On the ground a drone's folding arm would droop, so a finger-turned latch on top of the hub must hold it up, with up to 80 N in a hard landing. It lies on a flat plate and turns 50° about a fixed 7 mm bush, whose flange sits 9.7 mm above the plate over a spring washer that needs 0.7 mm. Measured from the bush's axis, the arm's tooth is 6 mm wide, has its outer face at 20.8 mm and its inner face at 10.7 mm where it leaves the plate, and stands up to 4.3 mm above it. On the opposite side the plate has a curved slot for a 4 mm peg at 10 mm, which limits the swing, and a detent hole at 16.5 mm for a press-in ball plunger, 5 mm across and 6 mm long. The yearly need is 120.

The latch has to slide over the tooth sideways and then hold it from outside. A groove across its underside does both. Its outer wall is an arc of 21 mm about the pivot, which just takes the tooth's corners, so the last 16° of turning don't pull on the arm, and the arc runs out in two 8° lead-ins that gather a tooth standing slightly off.

- Thickness is 9 mm, which leaves the washer its 0.7 mm. The groove is 5 mm deep and clears the 4.3 mm tooth.
- The nose ends at 25 mm, so about 4 mm of wall stands behind the tooth. At 80 N that wall sees roughly 13 MPa.
- The bore is 7.1 mm, a running fit on the bush.
- Peg and plunger are pressed into holes of 3.98 and 4.98 mm. The tail reaches 21 mm, which keeps 2 mm of metal around the plunger.

It is milled from 7075: outline and bores from above, groove from below.

CAD program (build123d, mm):

```python
"""Latch. Its groove swings over the arm's tooth, and a ball plunger in its tail clicks into the plate below."""

import math
from build123d import *

def cos(degrees):
    return math.cos(math.radians(degrees))


def tan(degrees):
    return math.tan(math.radians(degrees))


UP = (0, 0, 1)
DOWEL_SEAT = 3.98  # reamed for a pressed ISO 2338 m6 pin
PLATE_T = 2
HUB_GAP = 40
LOWER_Z = 363
FLOOR_Z = LOWER_Z + PLATE_T
UPPER_Z = FLOOR_Z + HUB_GAP
ROOF_Z = UPPER_Z + PLATE_T
DIHEDRAL, FOLD_R, FOLD_Z = 5, 154, 370
BLOCK_T = 10
PIVOT_S = 5
TOOTH_W = 6
LATCH_R = 135
LATCH_T = 9
LATCH_W = 14
LATCH_NOSE = 25
LATCH_TAIL = 21
LATCH_PLAN = [(-LATCH_TAIL, 4.5), (0, LATCH_W / 2), (LATCH_NOSE, 6)]
LATCH_PEG_R = 10
LATCH_GROOVE_H = 5
DETENT_R = 16.5
DETENT_SEAT = 4.98
LATCH_BORE = 7.1


def circles(points, d, mode=Mode.SUBTRACT):
    with Locations(*points):
        Circle(d / 2, mode=mode)


def symmetric(half, radius, inset=0, z=0):
    """An outline that is symmetric about X, from its stations (x, half width)."""
    with BuildSketch(Plane.XY.offset(z)) as sketch:
        Polygon(*[(x, -y) for x, y in half], *half[::-1], align=None)
        if inset:
            offset(amount=-inset, kind=Kind.INTERSECTION)
        fillet(sketch.vertices(), radius)
    return sketch.sketch


def latch_groove():
    """Its outer wall is an arc about the pivot that runs out in two lead-ins."""
    tooth = FOLD_R - LATCH_R - (ROOF_Z - FOLD_Z) * tan(DIHEDRAL) + (BLOCK_T - PIVOT_S) / cos(DIHEDRAL)
    hook, flare, half = math.hypot(tooth, TOOTH_W / 2), 8, LATCH_W
    apex = hook / cos(flare)
    with BuildSketch() as sketch:
        Polygon((LATCH_W / 2, -half), (apex - half * tan(flare), -half), (apex, 0), (apex - half * tan(flare), half), (LATCH_W / 2, half), align=None)
        fillet([v for v in sketch.vertices() if abs(v.Y) > 1], 4.5)
        fillet(sketch.vertices().sort_by(Axis.X)[-1], hook)
    return sketch.sketch


def latch_blank():
    with BuildPart() as part:
        with BuildSketch():
            add(symmetric(LATCH_PLAN, 3))
            Circle(LATCH_BORE / 2, mode=Mode.SUBTRACT)
            circles([(-LATCH_PEG_R, 0)], DOWEL_SEAT)
            circles([(-DETENT_R, 0)], DETENT_SEAT)
        extrude(amount=LATCH_T)
    return part.part


with BuildPart() as part:
    add(latch_blank())
    extrude(latch_groove(), LATCH_GROOVE_H, dir=UP, mode=Mode.SUBTRACT)

result = part.part
```
